We need the arm that carries clamping force from a cylinder's rod to the work. Take its underside, on the rod's axis, as the datum.

The rod ends in a 1:10 taper, 13 mm across at the datum and ending 11.2 mm above it; its shoulder is 0.8 mm below. It is tapped M8 for a DIN 7984 M8 × 16 screw (head 13 × 5 mm) on a 0.8 mm spring washer. Fitters must be able to set the arm to any angle, and it must then hold against 13 N·m by hand.

At 52 mm from the axis it takes an M8 pressing bolt, parallel to the rod, which pushes up with as much as 739 N. The cylinder's top is 5 mm under the datum. Cutters work nearby, so the screw should stand no more than 2 mm proud. Coolant mist is normal. Quantity: 3,000 a year.

At 52 mm, 739 N bends the arm with 38 N·m. I mill it from 19 mm square C45 and blacken it against the mist.

A plain tapered socket allows any angle. It is 12.97 mm at the mouth, 0.03 mm under the rod, so the screw draws it tight. At 12 mm deep it stays 0.8 mm clear of the rod's end, and only the taper bears.

The counterbore is 14 mm wide and 5 mm deep. The screw then stands 0.8 mm proud and has 12.4 mm of thread in the rod. About 2.5 mm of wall is left on each side; taken alone over the full height, the two walls have about 300 mm³, or 130 MPa, to which the taper's fit adds its own stress.

The arm runs 11 mm behind the axis and 61 mm ahead, which leaves 9 mm beyond the bolt's centre. The top slopes down 4 mm over the last 20 mm, so the bolt hole is 16.8 mm long at its centre, over two diameters of thread.

CAD program (build123d, mm):

```python
"""Sloped arm."""

from types import SimpleNamespace
from build123d import *

SILVER = SimpleNamespace(at=(0, 0), side=64, base=23, barrel=55, height=68, shoulder=0.5, root=0.5,
                         hole=6.6, hole_pitch=50, port_z=12, mouth=16.5, set_screw=False, sloped=True)
EDGE, LEAD_IN = 0.3, 0.5  # edge breaks and chamfers
TAPER_D, TAPER_L, TAPER = 13, 11.2, 1 / 10
DRAW_GAP = 0.8  # over the rod's end and over its shoulder, so that the arm sits on the taper alone
M8 = 8
ARM = 19
ARM_L = 72
HEEL = 11
REACH = 52
SLOPE_L, SLOPE_DROP = 20, 4
COUNTERBORE_D, COUNTERBORE_DEPTH, SCREW_HOLE = 14, 5, 8.5
SOCKET_D, SOCKET_DEPTH, SOCKET_R = TAPER_D - 0.03, TAPER_L + DRAW_GAP, 0.4  # 12 N m on the screw draw it so tight


def turned(outline, mode=Mode.ADD):
    """Revolves an outline of (radius, z) about Z."""
    with BuildSketch(Plane.XZ) as section:
        Polygon(*outline, align=None)
    revolve(section.sketch, Axis.Z, mode=mode)


def rim(part, d, z):
    """The circular edge of that diameter at that height."""
    return [e for e in part.edges().filter_by(GeomType.CIRCLE) if abs(e.radius - d / 2) < 1e-3 and abs(e.arc_center.Z - z) < 1e-3]


v = SILVER

tip, socket_end = ARM_L - HEEL, SOCKET_D - TAPER * SOCKET_DEPTH
with BuildPart() as arm:
    with BuildSketch() as plan:
        with Locations((0, ARM_L / 2 - HEEL)):
            Rectangle(ARM, ARM_L)
        chamfer(plan.vertices(), LEAD_IN)
    extrude(amount=ARM)
    if v.sloped:
        split(bisect_by=Plane((0, tip - SLOPE_L, ARM), z_dir=(0, SLOPE_DROP, SLOPE_L)), keep=Keep.BOTTOM)
    outline = [e for e in arm.edges() if abs(e.tangent_at(0).Z) < 0.5]
    chamfer([e for e in outline if (e.center() - Vector(0, tip - SLOPE_L, ARM)).length > 1], LEAD_IN)
    # 1:10 socket for the rod's taper
    turned([(0, 0), (SOCKET_D / 2, 0), (socket_end / 2, SOCKET_DEPTH), (0, SOCKET_DEPTH)], Mode.SUBTRACT)
    fillet(rim(arm, socket_end, SOCKET_DEPTH), SOCKET_R)
    with Locations((0, 0, ARM)):
        CounterBoreHole(SCREW_HOLE / 2, COUNTERBORE_D / 2, COUNTERBORE_DEPTH)
    chamfer(rim(arm, COUNTERBORE_D, ARM), LEAD_IN)
    chamfer(rim(arm, SOCKET_D, 0), EDGE)
    with Locations((0, REACH)):
        Hole(M8 / 2)
    chamfer(rim(arm, M8, 0) + rim(arm, M8, ARM), LEAD_IN)

result = arm.part
```
